The base of a small steering servo needs a closure that also backs the circuit board and grips the lead. All sizes in mm from the middle of the base face, z up, x toward the lead's end.

The body above ends at z 3.4 with an outline of 28.9 × 13.2. It has a rebate 0.5 high and 0.55 wide for locating this part. Four 1.4 screws enter from below at x ±12.7, y ±4.8. Their heads, 2.8 across and 0.9 high, may not stand proud, because the base face lies against the truck.

The board is 26.3 × 10.6, underside at z 1.4, with its corners cut to a 1.9 radius round the screws. Soldered tags reach down to z 1.2. The flat lead, 3.6 × 1.2, leaves at mid-width with its underside at z 2.2; a bead on the body comes down to z 3.15 above it. Dusty use. 200,000 a year.

Height is the tight dimension. The floor is 1.0 mm thick, which leaves 0.2 mm under the soldered tags and 0.4 mm under the board.

At each corner a ledge reaches under the board's edge, 0.15 mm below it. The gap takes up the scatter of the stack, so closing the case does not bend the board, yet the board is backed if the lead is pushed in.

The screw heads sit in corner notches 1.0 mm deep, 0.1 mm below the base at nominal size. Notches 0.9 mm deep would leave nothing for tolerances: one moulded 0.05 mm shallow would let a 0.9 mm head stand 0.05 mm proud, which the brief forbids. The material above each notch is solid, so the clamping force goes straight into the body.

A notch 3.8 mm wide with its floor at z 2.2 takes the lead. With the bead above, the gap is 0.95 mm for 1.2 mm cores, which grips them without another part.

A lip 0.5 mm high with 0.03 mm of play locates the cover and makes a step against dust. It is moulded in PC-ABS with a plain open-and-shut tool.

The model, in CadQuery:

```python
"""Bottom cover."""

from math import radians, tan
import cadquery as cq

LENGTH, WIDTH, CORNER = 29.2, 13.5, 0.5  # at the upper seam, where the case is widest
WALL = 1.1
FLOOR = 1.0
DRAFT = 0.5
LOWER_SEAM = 3.4
UPPER_SEAM = 20.0
LIP_HEIGHT, REBATE_INSET, LIP_PLAY = 0.5, 0.55, 0.03
SCREW_X, SCREW_Y = 12.7, 4.8
COLUMN_R = 1.7
SCREW_HEAD_H = 0.9
NOTCH_DEPTH = SCREW_HEAD_H + 0.1  # keeps the heads below the base when a notch is moulded shallow
SCREW_CLEAR_D = 1.55
INSIDE_R = 0.3  # in the corners of the rooms
DECK_UNDER = 17.2
NOTCH_R, BOTTOM_EDGE = 1.55, 0.3
LEDGE_R, LEDGE_GAP = 2.45, 0.15  # the gap takes up the scatter of motor, board and case
MOTOR_LENGTH = 15.0
BOARD_THICKNESS = 0.8
BOARD_TOP = DECK_UNDER - MOTOR_LENGTH
BOARD_Z = BOARD_TOP - BOARD_THICKNESS
CORE_D = 1.2
LEAD_NOTCH = 3 * CORE_D + 0.2


def level(z):
    return cq.Workplane("XY", origin=(0, 0, z))


def corners(z, beyond=0.0):
    """The four case screws at height z, or points that lie so much further out."""
    return level(z).rarray(2 * (SCREW_X + beyond), 2 * (SCREW_Y + beyond), 2, 2)


def case_plan(z, inset=0.0):
    """The outline of the case at height z, less inset all round."""
    less = 2 * (inset + abs(z - UPPER_SEAM) * tan(radians(DRAFT)))
    plan = cq.Sketch().rect(LENGTH - less, WIDTH - less).vertices().fillet(max(CORNER - inset, 0.25)).reset()
    return level(z).placeSketch(plan)


def room_plan(mouth, z, column):
    """The outline of a room at height z: a cross that leaves the screw columns standing."""
    lean = abs(z - mouth) * tan(radians(DRAFT))
    inset = WALL + abs(mouth - UPPER_SEAM) * tan(radians(DRAFT)) + lean
    x, y = LENGTH / 2 - inset, WIDTH / 2 - inset
    a, b = SCREW_X - column - lean, SCREW_Y - column - lean
    return (
        cq.Sketch()
        .polygon([
            (x, -b), (x, b), (a, b), (a, y), (-a, y), (-a, b), (-x, b),
            (-x, -b), (-a, -b), (-a, -y), (a, -y), (a, -b), (x, -b),
        ])
        .vertices("not (>X or <X or >Y or <Y)")
        .fillet(column + lean)
        .reset()
        .vertices(">X or <X or >Y or <Y")
        .fillet(INSIDE_R + 0.15 - lean)
        .reset()
        .moved(cq.Location(cq.Vector(0, 0, z)))
    )


def room(mouth, start, end, column=COLUMN_R):
    """A room between the screw columns, from height start to its floor at end. It narrows by the draft from the height mouth on."""
    return cq.Workplane("XY").placeSketch(room_plan(mouth, start, column), room_plan(mouth, end, column)).loft()


rim = LOWER_SEAM + LIP_HEIGHT
cover = case_plan(LOWER_SEAM).extrude(-LOWER_SEAM, taper=DRAFT).faces("<Z").edges().fillet(BOTTOM_EDGE)
cover = cover.union(case_plan(LOWER_SEAM, REBATE_INSET + LIP_PLAY).extrude(LIP_HEIGHT, taper=3))

# Room for the board, which lies against the motor and the middle case's rib; a ledge at each corner backs it
cover = cover.cut(room(rim, rim, BOARD_Z - LEDGE_GAP))
cover = cover.cut(room(rim, BOARD_Z - LEDGE_GAP, FLOOR, column=LEDGE_R).faces("<Z").edges().fillet(0.2))

# Notch for the lead
lead_notch = (
    cq.Workplane("YZ", origin=(LENGTH / 2, 0, 0))
    .polyline([
        (-LEAD_NOTCH / 2, BOARD_TOP),
        (LEAD_NOTCH / 2, BOARD_TOP),
        (LEAD_NOTCH / 2 + 0.1, rim),
        (-LEAD_NOTCH / 2 - 0.1, rim),
    ])
    .close()
    .extrude(-2 * WALL)
)
cover = cover.cut(lead_notch)

# The screw heads lie just below the base, in notches at the corners
head_notches = corners(0, NOTCH_R).rect(4 * NOTCH_R, 4 * NOTCH_R).extrude(NOTCH_DEPTH).edges("|Z").fillet(NOTCH_R)
cover = cover.cut(head_notches)
screw_hole = cq.Solid.makeCone(SCREW_CLEAR_D / 2 - 0.03, SCREW_CLEAR_D / 2 + 0.03, rim - NOTCH_DEPTH)
cover = cover.cut(corners(NOTCH_DEPTH).eachpoint(lambda loc: screw_hole.moved(loc), True))

result = cover
```
